Right half of a toy horse's hollow neck, 150,000 a year, which turns on the torso and carries the head, both held by friction (0.021 N m and 0.001 N m of weight) and pulled by a child with up to 67 N. From the neck axis at the seam, x tailward and y up, the torso's split, springy spigot is 11 mm across and reaches from 16.0 to 11.2 mm off the seam; the head's, 8 mm across at (-60, 51), reaches from 5.2 to 0.4 mm. Two torso posts 4.1 mm across, 31.5 mm from the neck axis at -4.3 and -75.7 degrees, must allow 50 degrees of travel; the head's round back has a radius of 18.2 mm, its slot (3.7 mm deep from the seam, -18 to 60 degrees) must allow 42, and the left half brings 1.8 mm dowels, 2.5 mm long, at (-18, -7), (16, 8), (-28, 22) and (-22, 52).

Both brakes depend on this half, so the two eyes come first. Each has a land 0.2 mm smaller than its spigot, 10.8 and 7.8 mm, which springs the last 1.4 mm of the fingers. The rest of each bore runs free. The lands are held to 0.05 mm either way, because the grip is only a few times that.

For the neck's stops I add a fin 14 degrees wide that reaches 34 mm, past the posts' centres. Between them it has the 50 degrees asked for. A tongue 36 degrees wide enters the head's slot and leaves 42 degrees; at 3.3 mm from the seam it clears the slot by 0.4 mm. The head's back turns in a hollow of 19.3 mm radius.

The shell is injection-moulded ABS, nominally 2.5 mm thick, which cements to the left half. Four posts have 2 mm sockets for the dowels. The gate is on the drum, which the torso hides. What the 67 N pull does to the two eyes is still to be tested.

The model, in CadQuery:

```python
"""Neck right."""

import math
import cadquery as cq

WALL = 2.5
DRAFT = 1
PLAY = 0.2  # between faces that pass each other
LEAD = 0.3  # lead-in chamfers
LINE_W = 0.9
LINE_DEEP = 0.6
HEAD_AT = (-60, 51)  # on the neck
SEAT = 27  # half the torso's width where the legs lie on it


def polar(radius, angle, about=(0, 0)):
    return about[0] + radius * math.cos(math.radians(angle)), about[1] + radius * math.sin(math.radians(angle))


NECK_SPIGOT_D = 11
SPIGOT_D = 8
SPIGOT_L = 4.8
EYE_LAND, LAND_GRIP, BORE_DRAFT = 1.4, 0.2, 0.7  # the land's length, by how much it is smaller than the spigot, and the eye's draft
NECK_BOSS_D = 15
NECK_FACE = 15.8
EYE_L = 5
FIN_WAY = -50
FIN_HALF = 7
FIN_R = 34
FIN_T = 2.5
SOCKET_AT = (-59.6, 50.6)
SOCKET_R = 19.3
TONGUE_WAY = 30
TONGUE_HALF = 18
TONGUE_T = 3.3
TONGUE_W = 9
TONGUE_EYE_D = 13.5
POST_D = 4.1
DOWEL_D = 2
DOWEL_L = 2.5
NECK_POSTS = [(-18, -7), (16, 8), (-28, 22), (-22, 52)]
NECK_ROWS = [
    (17, -22),
    (24.3, -13.5, 6.5, -27, 8.5, 2.3, 0), (27.7, 1, -7.5, -27, 14.3, 2.5, 0), (23, 15.5, -23.5, -22, 16.3, 2.8, 0.08), (13, 25, -30.3, -8.5, 15, 2.7, 0.14),
    (3.8, 38.6, -34, 4.3, 12.3, 2.4, 0.18), (-6.6, 52.8, -39, 17.8, 11, 2.5, 0.25), (-18.8, 64.4, -42, 31, 10.3, 2.6, 0.25), (-31.3, 71.7, -50, 40, 9.5, 2.6, 0.25),
    (-44, 76, -56, 51, 7.3, 2.4, 0.2), (-55, 76.2, -60, 59, 5, 2.4, 0.15), (-64.5, 73.2, -65.5, 64.5, 3.4, 2.3, 0.1),
    (-69.5, 68.5)]
THROAT_PLATES = [[(-46, 34.5), (-37, 37.3), (-31.5, 27.5), (-44, 23.5)], [(-43, 20.3), (-24.5, 26.3), (-17.3, 13.5), (-37, 3.5)]]
RIVETS, RIVET_D = [(-38.2, 33.5), (-35.7, 29.2), (-26, 22.7), (-22, 15.8)], 2.4
THROAT_FOLDS = [[(-46, 36.5), (-40, 38.3), (-35, 42.5)], [(-46, 39.5), (-40, 41.5), (-35.5, 48)], [(-40.5, 43), (-38.3, 48), (-37.8, 55)]]
THROAT_TENDON = [(-32, 3.5), (-28.5, -1.5), (-25, -8)]
MANE_T = 2
FORELOCK_ROOT = (-62, 68)  # the neck's hollow ends here, and the forelock is solid
CREST_EDGE = [(-76, 68), (-64, 70), (-55, 72), (-44, 71.5), (-33.5, 67), (-23, 59.5), (-11.5, 48), (-1, 35), (7, 27), (11.5, 24.7), (17, 25.5)]
MANE_PARTINGS = [
    [(-59, 76), (-62, 74.5), (-65, 72.5), (-67, 70)], [(-55.5, 77), (-58, 75), (-60, 73), (-62, 70)], [(-53, 77), (-54, 75), (-55, 72.5), (-55.5, 69)],
    [(-52, 77), (-49.5, 74), (-48.3, 71), (-48, 66)], [(-49, 77), (-45, 73.5), (-43.3, 69), (-42.7, 62)], [(-46, 76.5), (-41, 72.5), (-38.7, 66), (-38, 57)],
    [(-42, 76), (-36.5, 71), (-34.3, 63), (-34, 51)], [(-38, 75), (-32, 69), (-30, 59), (-30, 44)], [(-33, 73), (-26.3, 64), (-27.3, 52), (-26, 40)],
    [(-29, 71), (-22.3, 61), (-23.5, 48), (-22, 37)], [(-24, 67.5), (-17.5, 57), (-19, 45), (-17, 33)], [(-19, 63.5), (-14, 54), (-15.5, 41), (-13, 29)],
    [(-15, 60), (-10.3, 50), (-11.3, 39), (-9.7, 29.5)], [(-11, 56), (-6.3, 46), (-7, 36), (-4.5, 28)], [(-7, 51.5), (-3, 43), (-2.3, 33), (2, 27)],
    [(-3, 46.5), (0, 39), (2.5, 31), (8, 26)], [(1.5, 41), (4, 35), (7.5, 29.5), (12, 26)]]


def running(lengths):
    """The running total of some lengths, from 0."""
    totals = [0]
    for length in lengths:
        totals.append(totals[-1] + length)
    return totals


def spline(knots, values, level=(False, False)):
    """A cubic spline as a function; each end is straight, or level."""
    gaps = [b - a for a, b in zip(knots, knots[1:])]
    rates = [(b - a) / g for a, b, g in zip(values, values[1:], gaps)]
    rows = [(0, 2, 1, 6 * rates[0] / gaps[0]) if level[0] else (0, 1, 0, 0)]
    rows += [(g, 2 * (g + h), h, 6 * (q - p)) for g, h, p, q in zip(gaps, gaps[1:], rates, rates[1:])]
    rows += [(1, 2, 0, -6 * rates[-1] / gaps[-1]) if level[1] else (0, 1, 0, 0)]
    swept = [(0, 0)]
    for before, own, after, load in rows:
        pivot = own - before * swept[-1][0]
        swept.append((after / pivot, (load - before * swept[-1][1]) / pivot))
    bends = [0]
    for after, load in swept[:0:-1]:
        bends = [load - after * bends[0], *bends]

    def value(t):
        i = min(max(sum(knot <= t for knot in knots) - 1, 0), len(gaps) - 1)
        u = (t - knots[i]) / gaps[i]
        v = 1 - u
        return v * values[i] + u * values[i + 1] + ((v**3 - v) * bends[i] + (u**3 - u) * bends[i + 1]) * gaps[i] ** 2 / 6

    return value


def flowing(points, steps=12):
    """Points at even steps on a smooth line through the given ones."""
    knots = running(math.dist(a, b) for a, b in zip(points, points[1:]))
    x, y = (spline(knots, values) for values in zip(*points))
    return [(x(t), y(t)) for t in (knots[-1] * k / steps for k in range(steps + 1))]


def nearest(line, x, y):
    """How far a point is from a line of points, and how far along it (0 to 1)."""
    best = (math.inf, 0)
    for k, ((ax, ay), (bx, by)) in enumerate(zip(line, line[1:])):
        dx, dy = bx - ax, by - ay
        u = min(max(((x - ax) * dx + (y - ay) * dy) / (dx * dx + dy * dy), 0), 1)
        best = min(best, (math.hypot(x - ax - u * dx, y - ay - u * dy), (k + u) / (len(line) - 1)))
    return best


def within(line, margin, lift):
    xs, ys = zip(*line)
    x0, x1, y0, y1 = min(xs) - margin, max(xs) + margin, min(ys) - margin, max(ys) + margin
    return lambda x, y: lift(x, y) if x0 < x < x1 and y0 < y < y1 else 0


def ridge(width, height, *path, ends=(0.25, 0.25)):
    """Relief: a round ridge along a path, or a furrow if its height is negative. It runs out over these shares of its length."""
    line = flowing(path)

    def lift(x, y):
        off, along = nearest(line, x, y)
        run = min(1, (along + 0.02) / (ends[0] + 0.02), (1.02 - along) / (ends[1] + 0.02))
        return height * run * (2 - run) * max(0, 1 - (2 * off / width) ** 2) ** 2

    return within(line, width / 2, lift)


def pad(edge, height, *corners):
    """Relief: a raised or sunk field with a soft edge of that width."""
    line = [*corners, corners[0]]

    def lift(x, y):
        inside = sum((a[1] > y) != (b[1] > y) and x < a[0] + (y - a[1]) * (b[0] - a[0]) / (b[1] - a[1]) for a, b in zip(line, line[1:])) % 2
        u = min(max(0.5 + nearest(line, x, y)[0] / edge * (1 if inside else -1), 0), 1)
        return height * u * u * (3 - 2 * u)

    return within(line, edge / 2, lift)


def sections(rows, step, count, relief=(), inset=0):
    """The points of a skin, section by section. See skin()."""
    tips = [len(rows[0]) == 2, len(rows[-1]) == 2]
    rows = [(*r, *r, 0, *rows[1 if r is rows[0] else -2][5:]) if len(r) == 2 else r for r in rows]
    knots = running(math.hypot((math.dist(p[:2], q[:2]) + math.dist(p[2:4], q[2:4])) / 2, (q[4] - p[4]) / 2) for p, q in zip(rows, rows[1:]))
    columns = zip(*(((ax + bx) / 2, (ay + by) / 2, n, lean, (bx - ax) / 2, (by - ay) / 2, high) for ax, ay, bx, by, high, n, lean in rows))
    curves = [spline(knots, column, tips if k < 4 else (False, False)) for k, column in enumerate(columns)]
    first, last, total = 0.4 * tips[0], knots[-1] - 0.4 * tips[1], round(knots[-1] / step)
    past = 3
    turns = [math.pi * (k + 0.5) / count for k in range(-past, count + past)]

    def point(row, turn):
        x, y, n, lean, dx, dy, high = row
        s = -math.cos(turn)
        return x + dx * s, y + dy * s, math.copysign(high * math.sqrt(1 - abs(s) ** n) * (1 + lean * s), math.sin(turn))

    out = []
    for i in range(total + 1):
        t = first + (last - first) * i / total
        row, ahead = ([c(u) for c in curves] for u in (t, t + 0.01))
        ring = []
        for turn in turns:
            p = point(row, turn)
            (ux, uy, uz), (vx, vy, vz) = ([b - a for a, b in zip(*pair)] for pair in ((p, point(ahead, turn)), (point(row, turn - 0.01), point(row, turn + 0.01))))
            normal = (uy * vz - uz * vy, uz * vx - ux * vz, ux * vy - uy * vx)
            lift = (sum(form(*p[:2]) for form in relief) - inset) / math.hypot(*normal)
            ring.append(tuple(a + lift * b for a, b in zip(p, normal)))
        out.append(ring)
    return out


def above(z):
    """All the room above a height."""
    return cq.Workplane("XY", origin=(0, 0, z)).box(400, 400, 60, centered=(True, True, False))


def tip(edge):
    """Closes the end of a skin, from its last section straight to the line between that section's ends."""
    a, b = edge.startPoint(), edge.endPoint()
    faces = [cq.Face.makeRuledSurface(edge, cq.Edge.makeLine(*ends)) for ends in ((a, b), (b, a))]
    return min(faces, key=lambda face: face.Area())  # the other one is twisted


def skin(rows, step=2.5, count=24, relief=(), inset=0, at=0):
    """A smooth solid, lofted through rows (ax, ay, bx, by, high, n, lean): each is a rib from a to b across the side outline, b to the left of the run.
    high: how far it stands out of its plane z = at; n: 2 an ellipse, 6 nearly square; lean: fuller toward b. A row of two numbers is a round tip.
    relief lifts the upper side; inset sinks all of it. step and count say how fine it is."""
    rings = [[cq.Vector(x, y, z + at) for x, y, z in ring] for ring in sections(rows, step, count, relief, inset)]
    surface = cq.Face.makeSplineApprox(rings, tol=0, minDeg=3)
    start, end = sorted(surface.Edges(), key=lambda edge: edge.Length())[:2]
    # The skin parts the room above its plane; the largest piece is what lies around it
    pieces = above(at).val().split(surface, tip(start), tip(end)).Solids()
    return cq.Workplane(obj=sorted(pieces, key=lambda piece: piece.Volume())[-2])


def sector(radius, start, end, at=(0, 0)):
    return (
        cq.Workplane("XY")
        .moveTo(*at)
        .lineTo(*polar(radius, start, at))
        .threePointArc(polar(radius, (start + end) / 2, at), polar(radius, end, at))
        .close()
    )


def funnel(at, d, start, end, flare=DRAFT):
    """A round feature of diameter d at its start, which widens toward its end."""
    high = end - start
    return cq.Workplane(obj=cq.Solid.makeCone(d / 2, d / 2 + high * math.tan(math.radians(flare)), high, cq.Vector(*at, start)))


def turned(profile, at=(0, 0)):
    """Revolves a profile of (radius, z) about a place."""
    return (
        cq.Workplane("XZ", origin=(*at, 0))
        .polyline([(0, profile[0][1]), *profile, (0, profile[-1][1])])
        .close()
        .revolve(360, (0, 0, 0), (0, 1, 0))
    )


def bore(at, d, mouth, end, length=SPIGOT_L):
    """The hole of an eye for a spigot of that length: a lead-in and the bearing. It ends in the land that springs the fingers' tips."""
    way, deep, lead, land = math.copysign(1, end - mouth), abs(end - mouth), LEAD + PLAY, length - PLAY - EYE_LAND
    bearing = land - 2 * LEAD
    loose = PLAY / 2 + (bearing - lead) * math.tan(math.radians(BORE_DRAFT))
    steps = [(loose + lead, 0), (loose, lead), (PLAY / 2, bearing), (-LAND_GRIP / 2, land), (-LAND_GRIP / 2, deep)]
    return turned([(d / 2 + wider, mouth + way * depth) for wider, depth in steps], at)


def mane(edge, high):
    """The mane falls to the left; on the right only its crest shows."""
    return pad(edge, high, *CREST_EDGE, (25, 40), (-20, 90), (-76, 90))


def neck_relief():
    strands = [[((p[0] + q[0]) / 2, (p[1] + q[1]) / 2) for p, q in zip(a, b)] for a, b in zip(MANE_PARTINGS[5:], MANE_PARTINGS[6:])]
    hair = [ridge(3, -1.15, *path, ends=(0.3, 0.05)) for path in MANE_PARTINGS]
    hair += [ridge(2.2, -0.45, *flowing(path, 6)[2 * (k % 2):5 + 2 * (k % 2)], ends=(0.4, 0.4)) for k, path in enumerate(strands)]
    field = mane(1.8, 1)
    return [lambda x, y: field(x, y) * (MANE_T + sum(lock(x, y) for lock in hair)), *(ridge(2.6, -0.55, *fold) for fold in THROAT_FOLDS), ridge(5, -0.5, *THROAT_TENDON)]


def neck_lines():
    """The engraved lines, as walls through the whole piece."""
    start, high = (0, 0, -1), 40
    lines = cq.Workplane("XY", origin=start).pushPoints(RIVETS).circle(RIVET_D / 2).extrude(high)
    lines = lines.cut(cq.Workplane("XY", origin=start).pushPoints(RIVETS).circle(RIVET_D / 2 - 0.5).extrude(high))
    for corners in THROAT_PLATES:
        plate = cq.Workplane("XY", origin=start).polyline(corners[::-1]).close().extrude(high).edges("|Z").fillet(3)
        field = (
            cq.Workplane("XY", origin=start)
            .polyline(corners[::-1])
            .close()
            .offset2D(-LINE_W, "intersection")
            .extrude(high)
            .edges("|Z")
            .fillet(3 - LINE_W)
        )
        lines = lines.union(plate.cut(field))
    return lines


def neck_outside():
    neck = skin(NECK_ROWS, 0.6, 48, neck_relief())
    neck = neck.cut(neck_lines().cut(skin(NECK_ROWS, inset=LINE_DEEP, at=-0.01)))
    neck = neck.union(cq.Workplane("XY", origin=(0, 0, NECK_FACE - 3)).circle((NECK_BOSS_D + 1) / 2).extrude(3, taper=DRAFT))
    neck = neck.cut(above(NECK_FACE))
    neck = neck.cut(bore((0, 0), NECK_SPIGOT_D, NECK_FACE, NECK_FACE - EYE_L - 1))
    neck = neck.union(sector(FIN_R, FIN_WAY - FIN_HALF, FIN_WAY + FIN_HALF).extrude(FIN_T))
    # The hollow in which the head turns, and the tongue that carries it
    neck = neck.cut(funnel(SOCKET_AT, 2 * SOCKET_R, -1, 20, 2))
    neck = neck.union(sector(SOCKET_R + 1.2, TONGUE_WAY - TONGUE_HALF, TONGUE_WAY + TONGUE_HALF, HEAD_AT).extrude(TONGUE_T, taper=DRAFT))
    neck = neck.union(
        cq.Workplane("XY", origin=(*HEAD_AT, 0))
        .transformed(rotate=(0, 0, TONGUE_WAY))
        .center(7.5, 0)
        .rect(15, TONGUE_W)
        .extrude(TONGUE_T, taper=DRAFT)
    )
    neck = neck.union(cq.Workplane("XY", origin=(*HEAD_AT, 0)).circle(TONGUE_EYE_D / 2).extrude(EYE_L, taper=DRAFT))
    return neck.cut(bore(HEAD_AT, SPIGOT_D, EYE_L, 0))


def neck_inside():
    room = skin([*NECK_ROWS[:-2], FORELOCK_ROOT], 2, 32, [mane(6, 0.8)], inset=WALL)
    room = room.cut(above(NECK_FACE - WALL))
    room = room.cut(funnel(SOCKET_AT, 2 * (SOCKET_R + WALL - 0.5), -1, 20, 2))
    room = room.cut(funnel((0, 0), NECK_BOSS_D, NECK_FACE - EYE_L, SEAT))
    # Room for the posts on which two halves meet, and the sockets in them
    for at in NECK_POSTS:
        room = room.cut(funnel(at, POST_D, -0.1, SEAT, DRAFT / 2))
    return room.union(cq.Workplane("XY").pushPoints(NECK_POSTS).circle(DOWEL_D / 2).extrude(DOWEL_L + LEAD))


result = neck_outside().cut(neck_inside()).mirror("XY")
```
